Upper half of a small quadcopter's frame, carrying most of its equipment. 50,000 a year; it must survive a 1 m fall at 100 g. Datum, mm: body centre, y to the nose, z from the propeller hub tips toward the belly.
- Lower shell: joint z 34; its crush ribs press the motors into their seats; 1.4×5 screws, heads z 37.7, at (±14.6,72.5), (±19.8,14.6), (±33.5,−20.7), (±11.6,−43.3).
- Rotor axes (±72,66), (±70,−66); rear arms swept 43°. From each axis (outward, across): screws (11.6,0), (−9,±7); bush 4×2, z 15.4; thrust washer 5.5×0.8, z 32.7; motor 7×20, −13 to −33, z 37.5, 1.4 mN m; lamp −45.5, z 35.2.
- Guards, face z 23.3, over caps with a 1.2 floor: bore 6.3, keyway 1.4×8.4, screw 5.3 out; front ones 19° forward.
- Pack 24×48×7.5 from the tail: front y 8.8, z 17.2.
- Board z 31.5, screws (±15.2,3); transmitter 16×18, y 39, z 36.4; camera 11×5×11, lens 8, y 65.5, z 23.5.
- Canopy screws (±17.3,49.2), (±19.4,−18.2), z 29.
- Door pins 2, y −46, z 34; its hooks reach in to x ±13.8, y −38.5.
- Leads to grip: each motor's two, 0.7 thick, beside the lamp; the board's two, 1.2 thick, at x 0, y −18, z 27.9.

A fall at low mass calls for a tough, light plastic, and this volume pays for a mould: injection-moulded PP with 0.72 mm walls.

The mould parts at the joint, so everything inside rises from the deck as drafted ribs and posts. Each motor lies in two ribs bored 0.09 mm under its can; their grip resists the 1.4 mN m. The thrust washer's seat is in the same moulding, which keeps gear and pinion at their distance. A long tube carries the outer bush close to the propeller.

Screw bosses are 2.9 mm across and tied to the wall by thin webs, to avoid thick corners.

The pack needs support on both faces. Stirrups over it alternate with a flat bridge and shelves under it, which carry it in flight, so a core through the deck can form the bay. Its rear edges flare by 1 mm at 30° to lead the pack in. A tongue with a 2 mm barb keeps it there until a finger presses the tongue. Openings in the deck save mass and pass the camera's leads.

The part in build123d (millimetres):

```python
"""Top shell, drawn belly up: what lies over the pack here lies under it in flight."""

import functools
import math
from build123d import *

WALL = 0.72
CAP_WALL = 1.2
DRAFT = 1.0
RIB_DRAFT = 0.6
FRONT_X, REAR_X, ROTOR_Y = 72, 70, 66
SWEEP = 43                                  # rear arms, aft of square
GUARD_TURN = 19                             # front guards, forward of their arms
SEAM = 34
DECK = 29
BEVEL_W, BEVEL_H, SEAM_BREAK = 1.8, 2, 0.2
ROTORS = {"front left": (FRONT_X, ROTOR_Y, 0, GUARD_TURN, -70, 1),
          "front right": (-FRONT_X, ROTOR_Y, 180, 180 - GUARD_TURN, -45, -1),
          "rear left": (REAR_X, -ROTOR_Y, -SWEEP, -SWEEP, 3, -1),
          "rear right": (-REAR_X, -ROTOR_Y, 180 + SWEEP, 180 + SWEEP, -4, 1)}
ARMS = [Location((x, y, 0), (0, 0, arm)) for x, y, arm, *_ in ROTORS.values()]
GUARDS = [Location((x, y, 0), (0, 0, guard)) for x, y, _, guard, *_ in ROTORS.values()]
POD = [(-22, 8.7), (6.3, 11.1), (15.5, 1.0)]                  # neck, shoulder, tip
NOSE_Y, TAIL_Y = 78.5, -49.3
NOSE = [(8.4, NOSE_Y), (18, ROTOR_Y + POD[0][1])]
WAIST = [(27.7, ROTOR_Y - POD[0][1]), (23.3, 47.2), (24.3, -3.4)]
TAIL = [(19.7, -35.4), (15.6, TAIL_Y)]
SCREW_D = 1.4
PILOT_D = 1.1
CLEAR_D = 1.7
BOSS_D = 2.9
SCREW_SEAT = 37.7
BOSS_TOP = SCREW_SEAT - WALL
PILOT_DEPTH = 5
BODY_SCREWS = [(14.6, 72.5, 65), (19.8, 14.6, 0), (33.5, -20.7, 41), (11.6, -43.3, -16)]   # x, y, heading of the nearest wall
POD_SCREWS = [(11.6, 0, 0), (-9, 7, 95), (-9, -7, -95)]
CANOPY_SCREWS = [(17.3, 49.2), (19.4, -18.2)]
GUARD_SCREW_R, GUARD_KEY = 5.3, (1.3, 8.2)  # its screw, and the keys on the tube that stop it turning
MOTOR_D, MOTOR_L, MOTOR_Z, MOTOR_FACE = 7, 20, 37.5, -13
MOTOR_SEAT_D = MOTOR_D - 0.09               # the cradles and the belly's crush ribs squeeze the can, so that it holds its torque
GEAR_BACK = 34.2
COLLAR_T = 0.7
BUSH_D = 4
BUSH_L = 2
BUSH_SEAT_D, BUSH_LIP_D = BUSH_D - 0.09, 2.7    # its seat, and the hole in the shoulder that it stops on
WASHER_D = 5.5
WASHER_T = 0.8
WASHER_Z = GEAR_BACK - COLLAR_T - WASHER_T
TUBE_D, TUBE_END = 5.9, 14.5
LOWER_BUSH = TUBE_END + 0.9
LAMP_U = -45.5
LAMP_Z = 35.2
LAMP_FLANGE = (3.8, 1)
LAMP_LEG_V = 1.25
HOLDER_D, CLIP_SLOT = 5.4, 1.35             # the lamp's holder, and the slot beside it that grips the motor's leads
CRADLES_U, CRADLE_T, HORN_TOP = (-15.5, -28), 1.2, 38.1
BAY_HALF, BAY_FLOOR, BAY_FRONT, BAY_END = 12.6, 16.5, 9, -49.2
BAY_STRAPS = [(-26, -20.5), (0, BAY_FRONT)]                             # stirrups; a flat bridge lies over the pack between them
SHELF_Y, RAIL_X, RAIL_Z, RUNNER_X = -38, 12.4, 21.5, 9.5                # shelves over the pack's rear end, and its guides
BATTERY = (24, 48, 7.5)
SWELL, BARB, BARB_RAMP = 0.75, 2, 37        # room over the pack, and the square barb behind it
LEAD_IN, LEAD_IN_ANGLE = 1, 30
HINGE_Y, HINGE_PIN_D, NOTCH_HALF, NOTCH_Y = -46, 2, 7.3, -40.7
DOOR_LINE = 22
CATCH_Y, CATCH_X, LATCH_Z = -39.5, 14.8, (17.5, DOOR_LINE)
HOOK_X, HOOK_ANGLE = 13.8, 45               # 0.85 of overlap after draft; a light pull at the door's foot opens it
BOARD_Z = 31.5
BOARD_HOLES = [(15.2, 3), (-15.2, 3)]
BOARD_RESTS = [(15.6, 18), (-15.6, 18), (15.6, -11.5), (-15.6, -11.5)]
BED = BAY_FLOOR + WALL
BATTERY_END, CEILING = BAY_FRONT - 0.2 - BATTERY[1], BED + BATTERY[2] + SWELL
GRIP_W = 2.2
GRIP_Y = (-19.6, -16.6)
GRIP_Z = 27.85
VTX = (16, 18, 3)
VTX_Y = 39
VTX_Z = 36.4
CAMERA = (11, 5, 11)
CAMERA_Y = 65.5
LENS_D = 8
CAMERA_Z = DECK - CAMERA[2] / 2
POD_CAP_Z = 23.3
GUARD_H = 2.2


def slope(degrees):
    return math.tan(math.radians(degrees))


def mirrored(half):
    """A whole outline from its +x half."""
    return [*half, *((-x, y) for x, y in reversed(half))]


def both_sides(points):
    return [(side * x, y) for x, y, *_ in points for side in (1, -1)]


def in_arm(arm, u, v, z=0.0):
    return tuple((arm * Pos(u, v, z)).position)


def lead_side(x, y):
    """The side, in v, on which the motor's leads pass the lamp in the arm of the rotor at x, y."""
    return -math.copysign(1, x * y)


def inset(points, by):
    """The outline moved inward by that much, with sharp corners."""
    turn = math.copysign(1, sum(a[0] * b[1] - a[1] * b[0] for a, b in zip(points, points[1:] + points[:1])))
    moved = []
    for before, here, after in zip(points[-1:] + points[:-1], points, points[1:] + points[:1]):
        a, b = (Vector(p[1] - q[1], q[0] - p[0]).normalized() * turn for p, q in ((before, here), (here, after)))
        moved.append(tuple(Vector(*here) + (a + b) * (by / (1 + a.dot(b))))[:2])
    return moved


def stacked(levels):
    """A loft with flat facets through parallel outlines at their heights: [(z, points), ...]."""
    rings = [[(x, y, z) for x, y in points] for z, points in levels]
    facets = [(a[k - 1], a[k], b[k], b[k - 1]) for a, b in zip(rings, rings[1:]) for k in range(len(a))]
    return Solid(Shell([Face(Wire.make_polygon(corners)) for corners in (rings[0], *facets, rings[-1])]))


def rib(x0, x1, y0, y1, root, tip, draft=RIB_DRAFT):
    """A block that narrows by its draft from the height root to the height tip."""
    corners = [(x0, y0), (x1, y0), (x1, y1), (x0, y1)]
    return stacked([(root, corners), (tip, inset(corners, abs(tip - root) * slope(draft)))])


def turned(*profile):
    """A body of revolution about z from (diameter, z) steps."""
    with BuildPart() as body:
        with BuildSketch(Plane.XZ):
            with BuildLine():
                Polyline((0, profile[0][1]), *((d / 2, z) for d, z in profile), (0, profile[-1][1]), close=True)
            make_face()
        revolve(axis=Axis.Z)
    return body.part


def post(d, tip, root, draft=RIB_DRAFT):
    """A round post or core pin, d across at its tip and thicker toward its root."""
    return turned((d, tip), (d + 2 * abs(root - tip) * slope(draft), root))


def pilot(mouth, floor):
    """The hole for a thread-forming screw, with its lead-in."""
    way = math.copysign(1, floor - mouth)
    return turned((SCREW_D + 0.2, mouth), (PILOT_D + 0.04, mouth + 0.3 * way), (PILOT_D - 0.05, floor))


def frame_outline():
    pod = [*POD, *((u, -v) for u, v in reversed(POD))]
    front, rear = ([in_arm(ARMS[k], u, v)[:2] for u, v in pod] for k in (0, 2))
    return mirrored([*NOSE, *front, *WAIST, *rear, *TAIL])


def frame_half(face, depth=0.0):
    """The half of the frame from the seam to that flat face, or the room that lies depth under its skin."""
    way, outline = math.copysign(1, face - SEAM), frame_outline()
    lean = math.degrees(math.atan(BEVEL_W / BEVEL_H))
    knee = face - way * (BEVEL_H + depth * slope(lean / 2))
    rim = [(SEAM - way * bool(depth), depth)] if depth or way > 0 else [(SEAM, SEAM_BREAK), (SEAM - SEAM_BREAK, 0)]
    levels = [*rim, (knee, depth + abs(knee - rim[-1][0]) * slope(DRAFT)), (face - way * depth, BEVEL_W + depth * slope(45 - lean / 2))]
    return stacked([(z, inset(outline, by)) for z, by in levels])


def frame_screws():
    """The place of each screw that joins the shells, its x toward the nearest wall."""
    body = [Location((side * x, y, 0), (0, 0, a if side > 0 else 180 - a)) for x, y, a in BODY_SCREWS for side in (1, -1)]
    return body + [arm * Location((u, v, 0), (0, 0, a)) for arm in ARMS for u, v, a in POD_SCREWS]


FRAME_SCREWS = frame_screws()


def hinge_cheeks(root, tip):
    """The two walls beside the door's knuckle, which hold its pins."""
    return [rib(*sorted((side * (NOTCH_HALF - 1), side * (NOTCH_HALF + 1.9))), TAIL_Y + 0.4, NOTCH_Y - 0.5, root, tip) for side in (1, -1)]


def hinge_seats():
    with BuildPart() as seats:
        with BuildSketch(Plane.YZ):
            with Locations((HINGE_Y, SEAM)):
                Circle(HINGE_PIN_D / 2 + 0.1)
        extrude(amount=NOTCH_HALF + 2, both=True)
    return seats.part


def bay_pockets(bed):
    """The room in each stirrup, down to that height."""
    return [rib(-BAY_HALF, BAY_HALF, y0 - 0.3, y1 + 0.3 * (y1 < BAY_FRONT), DECK + WALL + 0.1, bed) for y0, y1 in BAY_STRAPS]


def bay_trough(bed):
    """The room over the bridge and the shelves, down to that height."""
    return rib(-BAY_HALF, BAY_HALF, SHELF_Y, BAY_FRONT, DECK + WALL + 0.1, bed)


def lead_in(y, face, way, depth, half, back=0.0):
    """The wedge that flares the rear edge y of a face of the bay by LEAD_IN, toward way; depth makes it that much thicker."""
    run, start = LEAD_IN / slope(LEAD_IN_ANGLE), face + way * (depth / 2 if depth else -0.2)
    with BuildPart() as wedge:
        with BuildSketch(Plane.YZ):
            with BuildLine():
                Polyline((y - back, start), (y - back, face + way * (depth + LEAD_IN + back * slope(LEAD_IN_ANGLE))), (y + run, face + way * depth), (y + run, start), close=True)
            make_face()
        extrude(amount=half, both=True)
    return wedge.part


def bay_guides():
    """Cheeks of the bay's mouth with the catches of the door, and the rails and runners that lead the pack in."""
    outside, (rear, front) = HOOK_X - 0.13, BAY_STRAPS
    cheek = [(RAIL_X, BAY_END + 1.3), (RAIL_X + 0.7, BAY_END), (outside, BAY_END), (outside, CATCH_Y - 2.6), (CATCH_X, CATCH_Y - 0.6), (CATCH_X, CATCH_Y),
             (outside, CATCH_Y + (CATCH_X - outside) / slope(HOOK_ANGLE)), (outside, SHELF_Y + 0.6), (RAIL_X, SHELF_Y + 0.6)]
    back = BAY_HALF + WALL + 0.08
    rails = [[(RAIL_X, SHELF_Y), (back, SHELF_Y), (back, rear[0] + 0.6), (RAIL_X, rear[0] + 0.6)],
             [(RAIL_X, rear[1] + 2.3), (BAY_HALF + 0.1, rear[1] - 0.6), (back, rear[1] - 0.6), (back, front[0] + 0.6), (RAIL_X, front[0] + 0.6)]]
    with BuildPart() as guides:
        for side in (1, -1):
            add(rib(side * RUNNER_X - 0.5, side * RUNNER_X + 0.5, TAIL_Y + 2.2, SHELF_Y - 0.3, DECK + 0.3, CEILING))
        add(lead_in(TAIL_Y + 2.2, CEILING, 1, 0, RAIL_X, 0.1), mode=Mode.SUBTRACT)
        for side in (1, -1):
            for outline, root, tip in ((cheek, DECK + BEVEL_H + 0.3, LATCH_Z[0]), *((rail, CEILING + 0.3, RAIL_Z) for rail in rails)):
                outline = [(side * x, y) for x, y in outline]
                add(stacked([(root, outline), (tip, inset(outline, (root - tip) * slope(RIB_DRAFT)))]))
            add(rib(*sorted((side * (NOTCH_HALF + 0.4), side * (RAIL_X + 0.7))), TAIL_Y + 2, TAIL_Y + 3, DECK + 0.3, CEILING + LEAD_IN + 0.2))      # lintel
        add(frame_half(DECK, WALL / 2), mode=Mode.SUBTRACT)
    return guides.part


def motor_cradle():
    """Two ribs whose horns grip the can, between a stop at each end of it."""
    root, gap = DECK + WALL - 0.3, MOTOR_SEAT_D / 2
    with BuildPart() as cradle:
        for u in CRADLES_U:
            add(rib(u - CRADLE_T / 2, u + CRADLE_T / 2, -4.45, 4.45, root, HORN_TOP))
        with BuildSketch(Plane.YZ.offset(MOTOR_FACE - MOTOR_L)):
            with Locations((0, MOTOR_Z)):
                Circle(gap)
            with BuildLine():
                Polyline(*mirrored([(gap, MOTOR_Z), (gap, MOTOR_Z + 0.15), (gap + 0.3, HORN_TOP + 0.1)]), close=True)
            make_face()
        extrude(amount=MOTOR_L, dir=(1, 0, 0), mode=Mode.SUBTRACT)
        for u in (MOTOR_FACE + 0.52, MOTOR_FACE - MOTOR_L - 0.52):
            add(rib(u - 0.52, u + 0.52, -1.5, 1.5, root, MOTOR_Z - 2))
    return cradle.part


def lamp_holder():
    """A tube that grips the lamp's flange on a ledge, slit toward the body for its leads."""
    (flange_d, flange_t), floor, slit = LAMP_FLANGE, DECK + WALL, LAMP_LEG_V + 0.33
    top = LAMP_Z + flange_t + 0.1
    with BuildPart() as holder:
        add(post(HOLDER_D, top, floor - 0.1))
        add(turned((flange_d + 0.4, top), (flange_d - 0.08, top - 0.3), (flange_d - 0.08, LAMP_Z), (2 * slit + 0.1, LAMP_Z), (2 * slit - 0.02, floor - 0.1)), mode=Mode.SUBTRACT)
        add(rib(-HOLDER_D, -0.3, -slit, slit, top + 0.1, floor - 0.2), mode=Mode.SUBTRACT)
    return holder.part


@functools.cache
def make_top_shell():
    floor, half = DECK + WALL, BAY_HALF + WALL + 0.2
    with BuildPart() as webs:                                   # tie each boss to the wall
        with Locations(*FRAME_SCREWS):
            add(rib(0, 5, -0.45, 0.45, DECK, SEAM - 0.4))
        with Locations(*(arm * Pos(POD_SCREWS[0][0], 0) for arm in ARMS)):
            add(rib(0, 5, -3, 3, DECK, DECK + BEVEL_H - 0.3))
        with Locations(*(arm * Location((u, v, 0), (0, 0, a)) for arm in ARMS for u, v, a in POD_SCREWS[1:])):
            add(rib(0, 5, -1.5, 1.5, DECK, DECK + BEVEL_H - 0.3))
        add(hinge_cheeks(DECK, SEAM))
        add(frame_half(DECK, WALL / 2), mode=Mode.INTERSECT)
    cradle, holder, guides, (rear, front) = motor_cradle(), lamp_holder(), bay_guides(), BAY_STRAPS
    with BuildPart() as shell:
        add(frame_half(DECK))
        add(frame_half(DECK, WALL), mode=Mode.SUBTRACT)
        add(webs.part)
        with Locations(*FRAME_SCREWS):
            add(post(BOSS_D, BOSS_TOP, floor - 0.1))
        with Locations(*ARMS):
            add(cradle)
            add(post(TUBE_D, TUBE_END, DECK + 0.3))
            add(post(WASHER_D + 1.4, WASHER_Z + WASHER_T - 0.15, floor - 0.1))      # boss of the thrust washer
            with Locations((LAMP_U, 0)):
                add(holder)
        for (x, y, *_), arm in zip(ROTORS.values(), ARMS):      # the motor's leads are pressed in between this post and the holder
            v = [lead_side(x, y) * (HOLDER_D / 2 + CLIP_SLOT + t) for t in (0, 1)]
            add(arm * rib(LAMP_U - 1.2, LAMP_U + 1.2, *sorted(v), floor - 0.3, SEAM + 0.5))
        with Locations(*GUARDS):                                # boss for the screw of guard and cap
            add(rib(2, GUARD_SCREW_R, -0.9, 0.9, DECK + 0.3, POD_CAP_Z + CAP_WALL))
            add(rib(-GUARD_KEY[0] / 2, GUARD_KEY[0] / 2, -GUARD_KEY[1] / 2, GUARD_KEY[1] / 2, DECK + 0.3, POD_CAP_Z - GUARD_H + 0.2))
            with Locations((GUARD_SCREW_R, 0)):
                add(post(BOSS_D, POD_CAP_Z + CAP_WALL, DECK + 0.3))
        # Battery bay: stirrups under the pack take turns with the flat bridge and shelves that carry it in flight
        add(rib(-half, half, SHELF_Y - 0.9, BAY_FRONT + WALL + 0.2, DECK + 0.3, CEILING))
        add([rib(-half, half, y0, y1 + (WALL + 0.2) * (y1 == BAY_FRONT), DECK + 0.3, BAY_FLOOR) for y0, y1 in BAY_STRAPS])
        add(guides)
        with Locations(*BOARD_HOLES):
            add(turned((BOSS_D - 0.1, BOARD_Z - PILOT_DEPTH - WALL), (BOSS_D, DECK + 0.3), (BOSS_D - 0.1, BOARD_Z)))
        add([rib(*sorted((math.copysign(half - 0.5, x), x)), y - 1.2, y + 1.2, DECK + 0.3, BOARD_Z - PILOT_DEPTH - WALL) for x, y in BOARD_HOLES])
        add(bay_trough(CEILING + WALL), mode=Mode.SUBTRACT)
        for y, face, way in ((rear[1] + 0.25, CEILING, 1), (front[0], BED, -1)):
            add(lead_in(y, face, way, WALL, half - 0.3))
            add(lead_in(y, face, way, 0, RAIL_X - 0.1, 0.1), mode=Mode.SUBTRACT)
        add(bay_pockets(BED), mode=Mode.SUBTRACT)
        add([rib(*sorted((side * GRIP_W / 2, side * (GRIP_W / 2 + 1))), *GRIP_Y, CEILING + WALL - 0.1, GRIP_Z + 1.5) for side in (1, -1)])
        add(rib(-NOTCH_HALF - 0.06, NOTCH_HALF + 0.06, TAIL_Y - 2, rear[0], SEAM + 1.1, CEILING - 0.1), mode=Mode.SUBTRACT)
        add(hinge_seats(), mode=Mode.SUBTRACT)
        with BuildSketch(Plane.YZ):                             # tongue with the barb behind the pack; a finger on its end lets the pack go
            with BuildLine():
                barb = BATTERY_END - 0.15
                Polyline((BAY_END + 0.2, BAY_FLOOR), (rear[0] + 1, BAY_FLOOR), (rear[0] + 1, BED), (barb, BED), (barb - 0.03, BED + BARB), (barb - 0.6, BED + BARB),
                         (barb - 0.6 - BARB / slope(BARB_RAMP), BED), (BAY_END + 0.2, BED), close=True)
            make_face()
        extrude(amount=NOTCH_HALF - 1, both=True)
        # Rests of board and transmitter, saddle of the camera
        with Locations(*BOARD_RESTS):
            add(post(1.6, BOARD_Z, floor - 0.1))
        with Locations((0, VTX_Y)):
            with GridLocations(VTX[0] - 0.4, VTX[1] - 0.4, 2, 2):
                add(post(2.8, VTX_Z + 1, floor - 0.1))
            add(rib(-VTX[0] / 2 - 0.1, VTX[0] / 2 + 0.1, -VTX[1] / 2 - 0.1, VTX[1] / 2 + 0.1, VTX_Z + 2, VTX_Z), mode=Mode.SUBTRACT)
        add(rib(-4, 4, CAMERA_Y - 1.05, CAMERA_Y - 0.05, DECK + 0.3, DECK - 2.5))
        add(rib(-5.2, 5.2, CAMERA_Y + CAMERA[1] + 0.05, CAMERA_Y + CAMERA[1] + 1.05, DECK + 0.3, CAMERA_Z + 0.5))
        with BuildSketch(Plane.XZ.offset(-CAMERA_Y - CAMERA[1])):
            with Locations((0, CAMERA_Z)):
                Circle(LENS_D / 2 + 0.05)
        extrude(amount=-2, mode=Mode.SUBTRACT)
        # Openings under the canopy, which save weight and pass the camera's leads
        with BuildSketch(Plane.XY.offset(DECK - 0.1)):
            for y, width, length in ((19.5, 27, 15), (VTX_Y, 29, 13), (56.5, 24, 11)):
                with Locations((0, y)):
                    RectangleRounded(width, length, 2)
            with Locations(*both_sides(CANOPY_SCREWS)):
                Circle(CLEAR_D / 2)
        extrude(amount=WALL + 0.2, mode=Mode.SUBTRACT)
        # Pilot holes and bush seats
        with Locations(*FRAME_SCREWS):
            add(pilot(BOSS_TOP, BOSS_TOP - PILOT_DEPTH), mode=Mode.SUBTRACT)
        with Locations(*BOARD_HOLES):
            add(pilot(BOARD_Z, BOARD_Z - PILOT_DEPTH), mode=Mode.SUBTRACT)
        with Locations(*(guard * Pos(GUARD_SCREW_R, 0) for guard in GUARDS)):
            add(pilot(POD_CAP_Z + CAP_WALL, DECK), mode=Mode.SUBTRACT)
        with Locations(*ARMS):
            add(turned((BUSH_LIP_D, TUBE_END), (BUSH_LIP_D, LOWER_BUSH), (BUSH_SEAT_D, LOWER_BUSH), (BUSH_SEAT_D, LOWER_BUSH + BUSH_L),
                       (BUSH_D + 0.05, LOWER_BUSH + BUSH_L + 0.3), (BUSH_D + 0.38, WASHER_Z), (WASHER_D - 0.08, WASHER_Z), (WASHER_D - 0.08, WASHER_Z + WASHER_T - 0.35),
                       (WASHER_D + 0.3, WASHER_Z + WASHER_T - 0.15)), mode=Mode.SUBTRACT)
    return shell.part


result = make_top_shell()
```
